Three of these hold a gripper to a robot's tool changer; each must take 1,000 N of pull, or 830 N sideways, and slide under a greased lock plate about ten times a day. From the gripper body's face (z = 0), it is fixed in a 7.5 mm seat 4 mm deep, whose last 0.5 mm the reamer leaves at 7.3 mm, on a 0.2 mm shim, by an M4 screw from behind that reaches z = 4.2. It passes an 8 mm hole in the plate, which then closes a 5.7 mm slot round it and bears on it from the gripper's side at z = 2.12. Beyond the plate, it enters a 7.5 mm bore in the wrist body that starts at z = 2.3, guides between z = 2.6 and 3.8, and ends at 12.3; the tool may be pulled off at a slant and must not jam. 3,000 a year.

Sliding under load calls for a hard, ground surface, so it is 420 stainless: turned and tapped soft, hardened to 50 HRC, then ground on foot, neck, shoulder and head in one plunge, which keeps them true to each other.

The 7.46 mm head passes the 8 mm hole and has 0.04 mm of play in the bore. It guides only up to z = 3.5, then tapers to 7.2 mm and on to a 5.7 mm tip, so a slanted pull doesn't wedge it.

The neck is 5.1 mm, 0.3 mm clear on each side of the slot, and ends in a flat shoulder at z = 2.12. Round the M4 thread it has 7.9 mm² left, so 1,000 N gives 127 MPa. The side load bends it at 830 × 3.35 / 8.1 = 343 MPa, which hardened steel takes easily; 0.25 mm radii soften its corners.

The 7.52 mm foot is a light press in the seat, with a 1 mm lead-in.

The part in build123d (millimetres):

```python
"""Stud."""

import math
from build123d import *

MOUTH = 0.2  # chamfer at the mouth of a hole
LEAD_IN = 0.4  # chamfer of the screw hole at the tip
PLATE_STROKE = 0.2  # how far the lock plate can rise off the wrist body, against a spring
POCKET_FLOOR = 1.3
CLAMP_T = 0.6
FLANGE_T = 1.6
WASHER_T = 0.3
CLAMP_Z = POCKET_FLOOR + WASHER_T
FLANGE_Z = CLAMP_Z + CLAMP_T + PLATE_STROKE
HUB_TOP = FLANGE_Z + FLANGE_T
RECESS_DEPTH = 1.7
TOOL_FACE = HUB_TOP - RECESS_DEPTH  # from the gripper body's face to the wrist body's when coupled, with room for the lifted plate
STUD_SEAT_DEPTH = 4
STUD_SCREW_D = 4
LIFT = 0.18  # of the plate, when a tool is locked
SHIM_T = 0.2
STUD_L, STUD_TIP_D, STUD_TAPER_Z = 10.4, 5.7, 7.3
STUD_D, LAND_Z, CROWN_D = 7.46, 3.5, 7.2  # a short land locates, and the head falls away beyond it
NECK_D, NECK_ROOT, COLLAR_Z = 5.1, 0.25, -0.3
SHOULDER_Z, SHOULDER_EDGE = TOOL_FACE - LIFT, 0.2
FOOT_D, FOOT_Z = 7.52, SHIM_T - STUD_SEAT_DEPTH  # pressed into its seat
FOOT_END_D, FOOT_LEAD = 6.9, 1  # the lead-in also clears what the reamer leaves


def turned(points):
    """The half section of a round part, as (radius, z)."""
    with BuildSketch(Plane.XZ) as half:
        Polygon(*points, align=None)
    return half.sketch


def stepped_hole(*steps, mouth=MOUTH, lead=45, point=None):
    """A hole down from z = 0, as steps of (diameter, depth), with a chamfer at its mouth and a flat floor or a drill's point."""
    r, wide = steps[0][0] / 2, mouth * math.tan(math.radians(lead))
    points = [(0, 1), (r + wide, 1), (r + wide, 0), (r, -mouth)] if mouth else [(0, 0), (r, 0)]
    for (d, depth), (next_d, _) in zip(steps, steps[1:]):
        points += [(d / 2, -depth), (next_d / 2, -depth)]
    d, depth = steps[-1]
    points += [(d / 2, -depth), (0, -depth - (d / 2 / math.tan(math.radians(point / 2)) if point else 0))]
    with BuildPart(mode=Mode.PRIVATE) as hole:
        revolve(turned(points), Axis.Z)
    return hole.part


def cut(places, hole):
    with Locations(*places):
        add(hole, mode=Mode.SUBTRACT)


head, neck, foot = STUD_D / 2, NECK_D / 2, FOOT_D / 2
with BuildPart() as stud:
    revolve(turned([(0, FOOT_Z), (FOOT_END_D / 2, FOOT_Z), (foot, FOOT_Z + FOOT_LEAD), (foot, COLLAR_Z), (neck, COLLAR_Z), (neck, SHOULDER_Z),
                    (head, SHOULDER_Z), (head, LAND_Z), (CROWN_D / 2, STUD_TAPER_Z), (STUD_TIP_D / 2, STUD_L), (0, STUD_L)]), Axis.Z)
    fillet(stud.edges().filter_by(GeomType.CIRCLE).filter_by(lambda e: abs(e.radius - neck) < 0.01), NECK_ROOT)
    fillet(stud.edges().filter_by(GeomType.CIRCLE).filter_by(lambda e: abs(e.radius - head) < 0.01).sort_by(Axis.Z)[0], SHOULDER_EDGE)
    cut([(0, 0, STUD_L)], stepped_hole((STUD_SCREW_D, STUD_L - FOOT_Z), mouth=LEAD_IN))

result = stud.part
```
